We need the pink armour for the front of a toy robot's leg, 1.2 million a year.

Datum: the centre of the round foot (6.5 mm radius), x forward, z up the leg. The black core behind the armour is up to 13 mm wide and reaches z = 44. Its back wall, from x = −6.5 to −4.7, has a 2.9 mm hole at z = 6, and a 7.6 mm wide pocket opens forward from there. At z = 33 its front face, x = 6.8, has a 3.1 mm hole. Below z = 9 the front is hollowed to about x = 3, and ends in an upright face at x = 2.6 between z = −2 and −4.

A link enters the knee from behind at z = 40 and swings up and down. It is 9 mm wide at the knee and 13 mm further back. The armour must clear the floor as the leg leans up to 42 degrees.

A child may pull it forward at z = 33 with 90 N. It should look like armour, without paint.

Pink ABS, injection moulded, is tough and coloured through. The shell is a crowned front with two side plates, 1.6 mm thick. It tapers toward the foot and stops short of the sole. Its hood is cut back between the plates to let the link in.

One 2.6 mm tapping screw from behind holds it, in a boss that reaches through the core's pocket to the back wall. A 3 mm peg with a chamfered end sits in the upper hole.

The 90 N pull at z = 33 pries on that screw. The shell pivots on a ledge inside its rim, at about z = −3.6, which bears on the core's upright face. The screw then takes 90 × 36.6 / 9.6 = 340 N. Two 1.1 mm ribs lead this from the boss to both side plates. If the shell springs out, the chamfer leads the peg back in.

A raised shield, a groove and two sunk chevrons, each about 0.5 mm, make the armour.

The model, in CadQuery:

```python
"""Leg shell."""

import math
import cadquery as cq

DRAFT, PIN_DRAFT, SHUT_OFF = 1, 0.6, 4  # degrees on walls; on bosses, ribs and core pins; where a mould's halves shut on each other
THIN = 1.5  # the shell's wall is 0.1 thicker than this
PLAY = 0.2  # on the diameter of a running fit
BOSS_D = 5.2
PILOT_D = 2.05
PEG_D, LEAD_IN = 3, 0.4  # locating pegs; the chamfer on their ends and at the mouths of bores
FOOT_R = 6.5
LEG_FRONT = [(-13, 48.9), (-5, 48.6), (2, 47.9), (7.5, 45.5), (11, 39.5), (12.4, 30), (12.2, 20), (11, 11), (9, 2.5), (5.8, -4), (2, -9)]
LEG_CROWN_R, LEG_BLEND, HOOD_X, LEG_GROOVE_Z, LEG_RIM_Z = 17, 1.7, 0, 11, -3.8
LEG_WIDTHS = [(-12, 12.8), (LEG_GROOVE_Z, 18.8), (52, 24.8)]  # z, width
SHIELD = [(6.5, 39), (6.3, 27.5), (1.7, 19.8)]  # y, z of one side of the raised shield
SHIELD_LINE, RELIEF, CHEVRONS = 1.7, 0.5, (3, -2)
LEG_SCREW_Z = 6
LEG_PEG_Z = 33
CORE_FRONT = 6.8
CORE_BACK_WALL = 1.8
LEG_RIB_X, LEG_RIB_T, LEG_RIB_PITCH = 4, 1.1, 3.2  # edge, thickness and spacing of the two ribs that tie the screw's boss to both side plates
HEEL_X, HEEL_Z = 2.6, -2.5  # the core's upright face, and the top of the ledge with which the shell's rim bears on it when the hood is pulled
FORK_OUT = 13


def taper(length, angle=DRAFT):
    return abs(length) * math.tan(math.radians(angle))


def rod_x(at, start, end, d, draft):
    """A round boss or hole along x, at (y, z): d across at its end, and wider at its start by the draft."""
    length = end - start
    return cq.Solid.makeCone(d / 2 + taper(length, draft), d / 2, abs(length), cq.Vector(start, *at), cq.Vector(length, 0, 0))


def pilot(at, mouth, end, d=PILOT_D):
    """A tapping screw's hole: d across at its mouth, and narrower inward by the core pin's draft."""
    return rod_x(at, mouth, end, d - 2 * taper(end - mouth, PIN_DRAFT), PIN_DRAFT)


def rib(start, end, across, up, draft=DRAFT):
    """A block along x that narrows by its draft from start to end; across and up are its spans on y and z."""
    width, height = across[1] - across[0], up[1] - up[0]
    inset = taper(end - start, draft)
    return (
        cq.Workplane("YZ", origin=(start, sum(across) / 2, sum(up) / 2))
        .rect(width, height)
        .workplane(offset=end - start)
        .rect(width - 2 * inset, height - 2 * inset)
        .loft(ruled=True)
    )


def about(middle, size):
    return middle - size / 2, middle + size / 2


def leg(inset=0):
    """The leg's armour, crowned across its front and tapering to the foot, before its rim is trimmed."""
    spots = [cq.Vector(x, 0, z) for x, z in LEG_FRONT]
    line = cq.Edge.makeSpline(spots, parameters=list(range(len(spots))))
    inwards = [line.tangentAt(i, mode="parameter").cross(cq.Vector(0, -1, 0)) for i in range(len(spots))]
    profiles = []
    for y in (-13, -6.5, 0, 6.5, 13):
        sag = y * y / (2 * LEG_CROWN_R) + inset * math.hypot(1, y / LEG_CROWN_R)
        points = [spot + cq.Vector(0, y, 0) + inward * sag for spot, inward in zip(spots, inwards)]
        corners = [points[-1], cq.Vector(-16, y, -11), points[0]]
        front = cq.Edge.makeSpline(points, parameters=list(range(len(points))))
        profiles.append(cq.Wire.assembleEdges([front, *(cq.Edge.makeLine(a, b) for a, b in zip(corners, corners[1:]))]))
    flanks = []
    for z, width in LEG_WIDTHS:
        half = width / 2 - inset
        corners = [(-17, -half - 0.4, z), (15, -half + 0.9, z), (15, half - 0.9, z), (-17, half + 0.4, z)]
        flanks.append(cq.Wire.makePolygon([cq.Vector(*p) for p in corners], close=True))
    return (
        cq.Workplane(obj=cq.Solid.makeLoft(profiles))
        .intersect(cq.Workplane(obj=cq.Solid.makeLoft(flanks, True)))
        .solids()
        .faces(cq.selectors.NearestToPointSelector((LEG_FRONT[5][0], 0, LEG_FRONT[5][1])))
        .edges()
        .filter(lambda edge: abs(edge.Center().y) > 4)
        .fillet(max(LEG_BLEND - inset, 0.5))
    )


def leg_trim():
    """The armour's outline from the side, open toward the front."""
    return (
        cq.Workplane("XZ", origin=(0, 50, 0))
        .polyline([
            (-9.8, 44.2),
            (-7.8, LEG_GROOVE_Z),
            (-5.5, LEG_RIM_Z + taper(11, SHUT_OFF)),
            (40, LEG_RIM_Z - taper(34.5, SHUT_OFF)),
            (40, 90),
            (HOOD_X, 90),
            (HOOD_X, 44.6),
        ])
        .close()
        .extrude(100)
        .edges("<X")
        .fillet(3)
        .edges(cq.selectors.NearestToPointSelector((-5.5, 0, LEG_RIM_Z)))
        .fillet(5.5)
    )


def hood_gap():
    """Where the hood is cut back between the side plates, to let the upper link in."""
    wires = []
    for x, half in ((-20, 10.9), (HOOD_X, 10)):
        corners = [(x, -half + 0.25, 40), (x, half - 0.25, 40), (x, half + 1.2, 60), (x, -half - 1.2, 60)]
        wires.append(cq.Wire.makePolygon([cq.Vector(*p) for p in corners], close=True))
    return cq.Solid.makeLoft(wires)


def leg_relief(points):
    """An outline on the leg's front, ready to be extruded out through it from inside."""
    return cq.Workplane("YZ", origin=(2, 0, 0)).polyline(points).close()


edge = SHIELD + [(-y, z) for y, z in SHIELD[::-1]]
shield = (
    leg_relief(edge)
    .extrude(14)
    .edges("|X")
    .fillet(1)
    .cut(leg_relief(edge).offset2D(-SHIELD_LINE, "intersection").extrude(14))
)
chevron = leg_relief([(0, 0), (5.5, 4.9), (4.8, 5.7), (0, 1.5), (-4.8, 5.7), (-5.5, 4.9)]).extrude(14)
chevrons = chevron.translate((0, 0, CHEVRONS[0])).union(chevron.translate((0, 0, CHEVRONS[1])))
groove = (
    cq.Workplane("XZ", origin=(0, 15, 0))
    .polyline([(-12, LEG_GROOVE_Z - 0.5), (15, LEG_GROOVE_Z - 1.3), (15, LEG_GROOVE_Z + 1.3), (-12, LEG_GROOVE_Z + 0.5)])
    .close()
    .extrude(30)
)

room = (
    leg(THIN + 0.1)
    .cut(rod_x((0, LEG_SCREW_Z), 12, CORE_BACK_WALL - FOOT_R, BOSS_D - 0.2, PIN_DRAFT))
    .cut(rod_x((0, LEG_PEG_Z), 13, CORE_FRONT, PEG_D + 0.8, DRAFT))
)
for z in about(LEG_SCREW_Z, LEG_RIB_PITCH):
    room = room.cut(rib(12, LEG_RIB_X, about(0, 2 * FORK_OUT), about(z, LEG_RIB_T), PIN_DRAFT))
room = room.cut(rib(12, HEEL_X + PLAY / 2, about(0, 2 * FORK_OUT), (-FOOT_R, HEEL_Z), PIN_DRAFT))

peg = (
    cq.Workplane("YZ", origin=(CORE_FRONT, 0, LEG_PEG_Z))
    .circle(PEG_D / 2)
    .extrude(-1.8)
    .faces("<X")
    .edges()
    .chamfer(LEAD_IN)
)

result = (
    leg()
    .union(shield.intersect(leg(-RELIEF).cut(leg(0.7))))
    .cut(chevrons.cut(leg(RELIEF)))
    .cut(groove.cut(leg(RELIEF + 0.1)))
    .cut(room)
    .cut(hood_gap())
    .intersect(leg_trim())
    .union(peg)
    .cut(pilot((0, LEG_SCREW_Z), CORE_BACK_WALL - FOOT_R, 8.3))
)
```
